The rover's arm turns on a vertical joint, then pitches on a horizontal one. This link joins the two; their axes cross at one point, our datum.

- Below: the turning joint's hub enters from underneath, up to 100 mm under the datum.
- Left: the pitch joint's motor unit enters from that side. Its seat begins 38 mm from the datum.
- Both have a spigot 92.88 mm in diameter and 10.5 long, with six radial M3 threads 5.5 mm from its shoulder. They lie at 60, 90, 120, 240, 270 and 300°, counted from left on the lower one and from straight up on the other. A cover ring of 102 mm bore goes over each.
- The motor unit's plugs end 65 mm inside its seat, and cables turn round behind them.

Each joint gives up to 107 N m. The deck leaves 58 mm in front of the vertical axis and 108 on the right. Outdoors, dusty; three a year.

The link is a hollow elbow that must swallow a motor unit and its cables. A cutter can't reach round that bend, and three a year don't pay for a metal die, so it is cast in sand, in A356, and painted.

The outside flows from one round mouth to the other, 50 to 52 mm in half width, which keeps it within the deck's opening. Inside, the room runs on about 20 mm past the plugs, for the cables to turn.

Strength doesn't set the wall. A ring 100 mm outside and 93 inside has a section modulus near 24,700 mm³, so 107 N m gives about 4 MPa. The wall is 3.6 mm, because sand-cast metal needs about that to fill.

Only the two necks are machined: faced, bored to 93 mm and drilled. They are 100 mm outside and 11 mm long. The metal behind them is thicker, as stock for the bore. Each neck has six countersunk 3.4 mm holes, so the screw heads lie flush under the cover ring.

The model, in build123d:

```python
"""Shoulder link."""

import math
from collections import namedtuple
from functools import cache
from build123d import *

BASE_TO_SHOULDER, UPPER_ARM, ELBOW_OUT, FOREARM_OUT, FOREARM, WRIST_OUT, WRIST = 267, 293, 52.5, 77.5, 342.5, 76, 97
X, Y, Z = Vector(1, 0, 0), Vector(0, 1, 0), Vector(0, 0, 1)
CLEAR = {3: 3.4, 4: 4.5, 5: 5.5, 6: 6.6, 8: 9, 10: 10.3}
POINT = 0.3  # a drill's point, in diameters


def sin(angle):
    return math.sin(math.radians(angle))


def cos(angle):
    return math.cos(math.radians(angle))


def polar(r, angle, z=0):
    return Vector(r * cos(angle), r * sin(angle), z)


def facing(at, z_dir, x_dir=None):
    """The place at a point whose Z points this way."""
    return Plane(origin=at, x_dir=x_dir, z_dir=z_dir).location


def spot(place, *point):
    return (place * Pos(*point)).position


def aim(place, way):
    return spot(place, Vector(way)) - place.position


def broken(corners):
    """A profile whose corners (r, z, chamfer) are cut off."""
    out = []
    for k, (r, z, *size) in enumerate(corners):
        for other in (corners[k - 1], corners[(k + 1) % len(corners)]) if size else ():
            length = math.hypot(other[0] - r, other[1] - z)
            out.append((r + (other[0] - r) * size[0] / length, z + (other[1] - z) * size[0] / length))
        out += [] if size else [(r, z)]
    return out


def half_section(corners):
    """The sketch of a round piece, from corners (r, z) or (r, z, chamfer)."""
    return Face(Wire.make_polygon([(r, 0, z) for r, z in broken(corners)]))


def outline(corners, plane=Plane.XY):
    """A sketch from corners (x, y) or (x, y, radius)."""
    face = Face(Wire.make_polygon([(x, y, 0) for x, y, *_ in corners]))
    for x, y, *radius in corners:
        if radius and radius[0]:
            face = face.fillet_2d(radius[0], [face.vertices().sort_by_distance((x, y, 0))[0]])
    return plane * (face if face.normal_at().Z > 0 else -face)


Drilled = namedtuple("Drilled", "at along d depth tap sink seat ream", defaults=(None, 0, None, 0))


def plain(at, along, size, depth, **more):
    return Drilled(Vector(at), Vector(along), CLEAR[size], depth, **more)


def reamed(at, along, d, depth):
    return Drilled(Vector(at), Vector(along), round(d - 0.2, 1), depth + 1.5, ream=d)


def drill(holes):
    """Cuts these holes into the part that is being built."""
    tools = []
    for h in holes:
        r = (h.ream or h.d) / 2
        wide, deep = h.seat or h.tap or (2 * r, 0)
        mouth = [(h.sink / 2, -0.5), (h.sink / 2, 0), (r, h.sink / 2 - r)] if h.sink else [(wide / 2, -0.5), (wide / 2, deep), (r, deep)] if deep else [(r, -0.5)]
        side = half_section([(0, -0.5), *mouth, (r, h.depth), (0, h.depth + POINT * h.d)])
        tools.append(facing(h.at, h.along) * Solid.revolve(side, 360, Axis.Z))
    add(tools, mode=Mode.SUBTRACT)


Size = namedtuple("Size", "flange gear spline spline_circle stator rotor rated peak watts grams band_screw gear_screws spline_screws brake")
SIZES = {20: Size(102, 90, 70, 62, 69, 42, 52, 107, 280, (210, 95, 330, 300, 110), 90, 12, 16, "Shoulder brake"),
         17: Size(88, 80, 60, 54, 60, 36, 31, 70, 140, (160, 70, 250, 210, 80), 140, 12, 16, "Brake"),
         14: Size(82, 70, 50, 44, 50, 30, 14, 36, 70, (110, 40, 190, 150, 50), 90, 8, 8, "Brake")}
NECK = 11
BAND = 50
MOTOR_ROOT = -18  # where the neck of the link that holds the motor begins
OUTPUT_ROOT = MOTOR_ROOT + BAND
SINK = 6.8
NECK_SCREWS = (60, 90, 120, 240, 270, 300)  # none lies under the link, which overhangs along X


def neck_bore(s):
    return s.flange - 9


def neck_outside(s):
    return s.flange - 2


def round_neck(d, z):
    """Mouths and directions of a ring of radial screws."""
    return [(polar(d / 2, a, z), -polar(1, a)) for a in NECK_SCREWS]


WALL, STOCK = 3.6, 1.5
BASE_NECK, SHOULDER_NECK, UPPER_NECK, ELBOW_NECK, FORE_NECK, WRIST_NECK, HAND_NECK = 117, 38, 173, -25, 97, -26, 25
ELBOW_R, WRIST_R, ELBOW_OPEN, HAND_LONG = 45, 42, 225, 88
Seat = namedtuple("Seat", "size motor_link motor_place output_link output_place")


def seat(size, way, motor_link, motor_root, motor_x, output_link, output_root, output_x):
    return Seat(size, motor_link, facing(Vector(motor_root) - way * MOTOR_ROOT, way, motor_x), output_link, facing(Vector(output_root) - way * OUTPUT_ROOT, way, output_x))


FORE_BARREL = Vector(0, FOREARM_OUT, 52)  # where the forearm's cross barrel lies, from the elbow's axis
ELBOW_ROOT = UPPER_NECK + BAND - UPPER_ARM
SEATS = {1: seat(20, Z, 0, (0, 0, BASE_NECK), X, 1, (0, 0, BASE_NECK + BAND - BASE_TO_SHOULDER), X),
         2: seat(20, X, 1, (SHOULDER_NECK, 0, 0), Z, 2, (SHOULDER_NECK + BAND, 0, 0), Z),
         3: seat(17, Z, 2, (0, 0, UPPER_NECK), X, 3, (0, ELBOW_OUT, ELBOW_ROOT), X),
         4: seat(17, -X, 3, (ELBOW_NECK, 0, 0), Vector(0, cos(125), sin(125)), 4, (ELBOW_NECK - BAND, 0, 0), FORE_BARREL),
         5: seat(17, Z, 4, (0, FOREARM_OUT, FORE_NECK), Y, 5, (0, 0, FORE_NECK + BAND - FOREARM), Y),
         6: seat(14, -X, 6, (WRIST_NECK, 0, 0), -Y, 5, (WRIST_NECK - BAND, 0, 0), Z),
         7: seat(14, Z, 6, (0, WRIST_OUT, HAND_NECK), Y, 7, (0, 0, HAND_NECK + BAND - WRIST), X)}


def necks(link):
    """The size of each neck of a link, and its place: at its root, with Z pointing out."""
    return [*((SIZES[j.size], j.motor_place * Pos(0, 0, MOTOR_ROOT)) for j in SEATS.values() if j.motor_link == link),
            *((SIZES[j.size], j.output_place * Pos(0, 0, OUTPUT_ROOT) * Rot(180, 0, 0)) for j in SEATS.values() if j.output_link == link)]


def neck_holes(link):
    return [plain(spot(place, p), aim(place, way), 3, 4.5, sink=SINK) for s, place in necks(link) for p, way in round_neck(neck_outside(s), NECK / 2)]


def handles(points):
    """The control points of a smooth curve through these points that doesn't overshoot them, four to each span."""
    steps = [b - a for a, b in zip(points, points[1:])]
    ways = [steps[0], *((p.normalized() + q.normalized()) * (p.length * q.length / (p.length + q.length)) if p.length * q.length > 1e-9 else Vector() for p, q in zip(steps, steps[1:])), steps[-1]]
    return [(a, a + p / 3, b - q / 3, b) for a, b, p, q in zip(points, points[1:], ways, ways[1:])]


def flow(rows, wall, ends=(0, 0)):
    """A smooth body through elliptic sections. A row: a point on each of two rails, the half width, and the way across. With a wall: the room inside."""
    sections = []
    for k, (a, b, width, across) in enumerate(rows):
        way, end = (b - a).normalized(), k in (0, len(rows) - 1)
        thick = wall and (ends[k > 0] or wall if end else wall)
        slant = [1 if end else 1 / max((rows[k + 1][i] - rows[k - 1][i]).normalized().cross(way).length, 0.6) for i in (0, 1)]
        sections.append((a + way * thick * slant[0], b - way * thick * slant[1], (across - way * across.dot(way)).normalized() * (width - thick)))
    spans = list(zip(*(handles(rail) for rail in zip(*sections))))
    half = lambda a, b, side, hand: [a, a + side * 2 * hand, b + side * 2 * hand, b]
    weights = [1, 1 / 3, 1 / 3, 1]
    skin = [Face.make_bezier_surface([half(*section, hand) for section in zip(*span)], [weights] * 4) for span in spans for hand in (1, -1)]
    caps = [Face(Wire([Edge.make_bezier(*half(*section, hand), weights=weights) for hand in (1, -1)])) for section in (sections[0], sections[-1])]
    return Solid(Shell(skin + caps)).fix()


def level(rows):
    """Rows (x and z on one rail, x and z on the other, half width) of a link that is symmetric about y = 0."""
    return [(Vector(xa, 0, za), Vector(xb, 0, zb), width, Y) for xa, za, xb, zb, width in rows]


def end_wall(radius, size):
    return radius - neck_bore(SIZES[size]) / 2 + STOCK


SHOULDER_ROWS = level([(52, -100, -52, -100, 52), (48, -87, -52, -80, 51), (40, -72, -52, -55, 50), (34.5, -61, -52, -25, 50), (33, -56, -51, 5, 50), (33.5, -54, -42, 31, 51), (34.5, -53, -23, 47, 52), (35.5, -52.4, 1, 51.5, 52),
                       (36.7, -52.1, 20, 52, 52), (38, -52, 38, 52, 52)])
UPPER_ROWS = level([(88, 52, 88, -52, 52), (89, 52.3, 107, -49, 52), (90, 53, 127, -29, 52), (90.6, 54, 137, 12, 51), (90.8, 55.3, 139, 58, 51), (90.5, 56.8, 138, 105, 51), (88, 58.3, 126, 140, 51), (77, 59.8, 99, 155.5, 51),
                    (46, 61.5, 74, 158, 51), (5, 64.5, 59, 159.5, 50), (-32, 80, 51, 161.5, 50), (-49, 114, 47.5, 164, 50), (-49, 148, 45.5, 168, 47), (-45, UPPER_NECK, 45, UPPER_NECK, 45)])
WRIST_ROWS = level([(45, -195.5, -45, -195.5, 45), (47, -175, -46, -191, 45), (45, -150, -48, -187.5, 45), (29, -133, -53, -184, 45), (-6, -127, -63, -178, 44), (-40, -123, -78, -164, 43), (-62, -105, -94, -138, 42),
                    (-73, -77, -105, -96, 42), (-77, -55, -110, -45, 42), (-78.2, -45.5, -109, -2, 42), (-77.8, -43, -102, 28, 42), (-77, -42.2, -90, 40, 42), (-76, -42, -76, 42, 42)])
ELBOW_ROWS = [(Vector(x, ya, za), Vector(x, yb, zb), width, X) for x, ya, za, yb, zb, width in
              [(0, 7.5, ELBOW_ROOT, 97.5, ELBOW_ROOT, 45), (2, 7, -60, 97.5, -58, 45.5), (9, 5, -51, 96.5, -43, 47), (24, 0, -43, 90, -22, 47), (37, -6, -36, 67, 0, 44), (42, -13, -28, 42, 21, 40), (42, -19, -20, 20, 28, 33)]]


def forearm_rows():
    """A U-turn from the elbow to the cross barrel, then a quarter turn into the forearm's axis."""
    centre, up, rows = FORE_BARREL, FORE_BARREL.normalized(), []
    for xa, va, xb, vb in [(-75, 45, -75, -45), (-76.3, 45.2, -93, -43), (-77.5, 45.7, -111, -26), (-78.2, 46.3, -120, 10), (-78.4, 47, -122, 48), (-78, 47.7, -121, 88), (-76.5, 48.3, -112, 122), (-72, 48.6, -92, 136)]:
        rows.append((X * xa + up * va, X * xb + up * vb, ELBOW_R, X.cross(up)))
    for xa, xb, turn in [(-60, -73, 44), (-46, -61, 61), (-29, -54, 78)]:
        way = Vector(0, cos(turn), sin(turn))
        rows.append((centre + X * xa - way * 44.5, centre + X * xb + way * 42, ELBOW_R, X.cross(way)))
    for xa, za, xb, zb in [(-8, 8, -50, 93), (22, 14, -47.5, 93.5), (41, 37, -46, 94.3), (45, 68, -45.3, 95.4), (45, FORE_NECK, -45, FORE_NECK)]:
        rows.append((Vector(xa, FOREARM_OUT, za), Vector(xb, FOREARM_OUT, zb), ELBOW_R, -Y))
    return rows


def barrel(place, radius, length, corner, wall, size):
    """A barrel that runs back from a neck's root and ends round. With a wall: the room inside."""
    r, mouth = radius - wall, radius - end_wall(radius, size)
    rim = [(0, 0), (mouth, 0), (r, -8)] if wall else [(0, 0), (r, 0)]
    return place * Solid.revolve(outline([*rim, (r, wall - length, corner - wall), (0, wall - length)], Plane.XZ), 360, Axis.Z)


def hand_bridge(wall):
    rows = [(0, 19, 0, 40, 38), (25, 18, -8, 41, 35), (52, 11, -13, 39, 33), (WRIST_OUT, 0, -14, 38, 31)]
    return flow([(Vector(x, y, z - high), Vector(x, y, z + high), wide, X) for y, x, z, wide, high in rows], wall)


@cache
def link_bodies(link, wall=0.0):
    """The bodies that make up a link between the roots of its necks. With a wall: its rooms."""
    places = [place for _, place in necks(link)]
    if link == 3:
        (_, y, z), r = spot(Rot(180 - ELBOW_OPEN, 0, 0), FORE_BARREL), ELBOW_R + 1 + wall  # a scoop gives the forearm room
        scoop = Solid.extrude(outline([(y - r, z - r + 1, r - 1), (y + 40, z - r - 1), (y + 40, z + 70), (y - r, z + 70)], Plane.YZ.offset(-100)), X * 200)
        return [barrel(places[0], ELBOW_R, 114, 36, wall, 17), flow(ELBOW_ROWS, 1.33 * wall, (end_wall(ELBOW_R, 17), 0)) - scoop]
    if link == 6:
        return [barrel(places[0], WRIST_R, HAND_LONG, 24, wall, 14), barrel(places[1], WRIST_R, HAND_LONG, 32, wall, 14), hand_bridge(wall)]
    rows, sizes = {1: (SHOULDER_ROWS, (20, 20)), 2: (UPPER_ROWS, (20, 17)), 4: (forearm_rows(), (17, 17)), 5: (WRIST_ROWS, (17, 14))}[link]
    return [flow(rows, wall, [end_wall(row[2], size) for row, size in zip((rows[0], rows[-1]), sizes)])]


def neck_profile(s):
    return [(neck_bore(s) / 2, 0), (s.flange / 2 + 0.95, 0), (neck_outside(s) / 2, 0.4), (neck_outside(s) / 2, NECK), (neck_bore(s) / 2, NECK)]


HAND_END, HAND_OPENING = X * (WRIST_NECK + HAND_LONG), 25  # only the hand link has this opening


def link_holes(link):
    return neck_holes(link) + [reamed(HAND_END, -X, HAND_OPENING, WALL + 2)] * (link == 6)


link = 1

with BuildPart() as casting:
    add(link_bodies(link))
    add(link_bodies(link, WALL), mode=Mode.SUBTRACT)
    for s, place in necks(link):
        revolve(place * half_section(neck_profile(s)), Axis(place.position, aim(place, Z)))
    drill(link_holes(link))

result = casting.part
```
